Where three panels of a hollow toy ball meet, we need a piece that keeps their seams shut and covers the corner. It is pushed on by hand from outside and stays for good, with no drying time.

Heights are from the ball's centre along the cap's axis. The panels' outside is a 35 mm radius. They leave a countersink of 39° a side, 15.4 mm across at 34.2, with its floor at 33.4. Midway between the seams, three pockets go 1.6 mm deeper; their inner flats lie 4.65 mm off the axis and their sides spread ±27°. A six-sided hole, 6.2 mm across flats with a flat at each seam, ends at 29.9. Below it there is room within 4.3 mm of the axis, down to 28.5. Above 31.35 the hole flares at each seam, from 3.1 mm off the axis to 6.2 mm at the floor.

It must bear a 90 N pull, a 133 N push and drops from 0.91 m. Mould slides may only move square to the draw. Quantity: 6 million a year.

Two jobs are kept apart here: stiff lugs hold the seams, and springy prongs hold the cap.

Three lugs, 1.5 mm deep, fill the pockets. Their inner flats stand 4.7 mm off the axis, 0.05 mm behind the panels' corners, so the panels can spread no further than that.

Three prongs go through the hole at the seams, and each catches two panels with a 0.5 mm barb. They are only 3.6 mm long and 1.1 mm thick, and bend 0.45 mm on the way in: 1.5 × 1.1 × 0.45 / 3.6² = 5.7% strain. ABS would yield, so the cap is injection-moulded acetal. A 90 N pull puts 30 N on each prong; with bending that comes close to yield at the neck, so it needs a pull test.

The closed face lets no steel through to the barbs. Three square slides reach in between the lugs instead. The mould parts at the widest line. The face stands 0.2 mm proud, with a rounded rim and a decorative pentagon groove.

The part in OpenSCAD (millimetres):

```openscad
// Corner cap. Three stiff lugs keep the seams of three panels shut; three prongs snap under the seams, each catching two panels.

$fn = 96;

SHELL_R = 35;
DRAFT = 1; // degrees
SHUT_OFF = 3; // degrees, where steel shuts on steel
PLAY = 0.1; // a side
CLOSE = 0.05; // a side, on faces that locate
EDGE_ROUND = 0.3; // in the joints
LEAD_IN = 35; // a barb's ramp
BARB_LAND = 0.15; // a barb's blunt crest
CAP_R = 7.6;
CAP_PROUD = 0.2;
CAP_ROUND = 0.4;
PENTAGON_R = 6.5;
LINE_W = 0.7;
LINE_DEPTH = 0.35;
LINE_FLOOR = 0.2;
BED_FLOOR = 33.4;
BED_TAPER = 39; // lets a panel draw along its own axis
LUG_FLAT = 4.7;
LUG_H = 1.5;
LUG_ANGLE = 27;
LUG_ROUND = 0.2;
HOLE_FLAT = 3.1;
HOLE_FOOT = 29.9;
PRONG_W = 3.3;
PRONG_T = 1.1;
PRONG_BARB = 0.5;

EPS = 0.01; // overlap of joined parts and cutters
STEPS = 16; // segments in a drawn arc

// How high a sphere's skin lies at r from its axis.
function height(sphere_r, r) = sqrt(sphere_r^2 - r^2);

// How far a tapered wall moves aside over its length.
function lean(length, angle = DRAFT) = length * tan(angle);

// Points of an arc; its angles run clockwise from straight up.
function arc(centre, r, from, to) =
    [for (i = [0:STEPS]) let (a = from + (to - from) * i / STEPS) centre + r * [sin(a), cos(a)]];

// The fillet between the bed and a wall that starts at x and faces side (-1 or 1), in counterclockwise order.
function root_round(x, side, angle = 0) =
    let (turn = -side * (90 - angle))
    arc([x + side * lean(EDGE_ROUND, 45 - angle / 2), BED_FLOOR - EDGE_ROUND],
        EDGE_ROUND, min(0, turn), max(0, turn));

CAP_DOME_R = SHELL_R + CAP_PROUD;
PRONG_R = HOLE_FLAT - CLOSE;
PRONG_CATCH = HOLE_FOOT - PLAY;
APART = atan(2); // the arc that a groove is turned through, well past the ends of a side

// A groove in a sphere's skin that crosses the z axis along x.
module v_groove(sphere_r, width, depth, floor_w) {
    top = width - floor_w / 2;
    rotate([0, -90, 90])
        rotate([0, 0, -APART / 2])
            rotate_extrude(angle = APART, $fn = 360)
                polygon([
                    [sphere_r - depth, -floor_w / 2], [sphere_r + depth, -top],
                    [sphere_r + depth, top], [sphere_r - depth, floor_w / 2]
                ]);
}

// The section of a snap arm that hangs from the bed, with its outer face at r.
module barbed(r, catch, thick, barb) {
    tip = catch - BARB_LAND - lean(barb + CLOSE, 90 - LEAD_IN);
    polygon(concat(
        [[r - thick - EDGE_ROUND, BED_FLOOR + EPS]],
        root_round(r - thick, -1, DRAFT),
        [
            [r - thick + lean(BED_FLOOR - tip), tip], [r - CLOSE, tip],
            [r + barb, catch - BARB_LAND], [r + barb, catch], [r, catch]
        ],
        root_round(r, 1),
        [[r + EDGE_ROUND, BED_FLOOR + EPS]]
    ));
}

// A snap arm's width, along y: it narrows downward from its root.
module blade(width) {
    top = width / 2;
    bottom = top - lean(CAP_R, SHUT_OFF);
    rotate([90, 0, 90])
        linear_extrude(SHELL_R)
            polygon(concat(
                [[-top - EDGE_ROUND, BED_FLOOR + EPS]],
                root_round(-top, -1, SHUT_OFF),
                [[-bottom, BED_FLOOR - CAP_R], [bottom, BED_FLOOR - CAP_R]],
                root_round(top, 1, SHUT_OFF),
                [[top + EDGE_ROUND, BED_FLOOR + EPS]]
            ));
}

// All that lies behind one wall of a lug, which faces -x; rounded at its foot and into the bed.
module lug_wall(foot) {
    reach = 2 * CAP_R; // well past the rim
    rotate([90, 0, 0])
        linear_extrude(2 * reach, center = true)
            polygon(concat(
                [[-EDGE_ROUND, BED_FLOOR + EPS]],
                root_round(0, -1),
                arc([LUG_ROUND, foot + LUG_ROUND], LUG_ROUND, -90, -180),
                [[LUG_ROUND, foot - EPS], [reach, foot - EPS], [reach, BED_FLOOR + EPS]]
            ));
}

// A lug along x, open toward the rim.
module lug(foot) {
    intersection() {
        translate([LUG_FLAT, 0, 0]) lug_wall(foot);
        rotate([0, 0, 90 - LUG_ANGLE]) lug_wall(foot);
        rotate([0, 0, LUG_ANGLE - 90]) lug_wall(foot);
    }
}

// A countersunk disc with its rim and foot rounded.
module disc(dome_r, foot) {
    foot_r = CAP_R - lean(height(SHELL_R, CAP_R) - foot, BED_TAPER);
    // the rim's round touches both the dome and the taper
    round_r = dome_r - CAP_ROUND;
    rim = BED_TAPER
        + asin((foot_r * cos(BED_TAPER) - foot * sin(BED_TAPER) - CAP_ROUND) / round_r);
    foot_x = foot_r + lean(LUG_ROUND, BED_TAPER) - LUG_ROUND / cos(BED_TAPER);
    rotate_extrude()
        polygon(concat(
            [for (i = [0:STEPS - 1]) dome_r * [sin(rim * i / STEPS), cos(rim * i / STEPS)]],
            arc(round_r * [sin(rim), cos(rim)], CAP_ROUND, rim, 90 + BED_TAPER),
            arc([foot_x, foot + LUG_ROUND], LUG_ROUND, 90 + BED_TAPER, 180),
            [[0, foot]]
        ));
}

// A countersunk disc with three lugs: the body of a cap. x points along a lug.
module plug(dome_r) {
    foot = BED_FLOOR - LUG_H;
    intersection() {
        disc(dome_r, foot);
        union() {
            translate([0, 0, BED_FLOOR]) cylinder(r = 2 * CAP_R, h = CAP_R);
            for (angle = [0, 120, 240])
                rotate([0, 0, angle]) lug(foot);
        }
    }
}

to_side = atan(PENTAGON_R * cos(36) / height(CAP_DOME_R, PENTAGON_R));

// one mitred side of the pentagon
module side() {
    intersection() {
        rotate([-to_side, 0, 0])
            v_groove(CAP_DOME_R, LINE_W, LINE_DEPTH, LINE_FLOOR);
        translate([0, -EPS, 0])
            linear_extrude(2 * SHELL_R)
                polygon([[0, 0], [lean(CAP_R, 36), CAP_R], [-lean(CAP_R, 36), CAP_R]]);
    }
}

module prong() {
    intersection() {
        rotate([90, 0, 0])
            linear_extrude(2 * PRONG_W, center = true)
                barbed(PRONG_R, PRONG_CATCH, PRONG_T, PRONG_BARB);
        blade(PRONG_W);
    }
}

module cap() {
    difference() {
        plug(CAP_DOME_R);
        for (i = [0:4])
            rotate([0, 0, 90 + 72 * i]) side();
    }
    for (angle = [60, 180, 300])
        rotate([0, 0, angle]) prong();
}

cap();
```
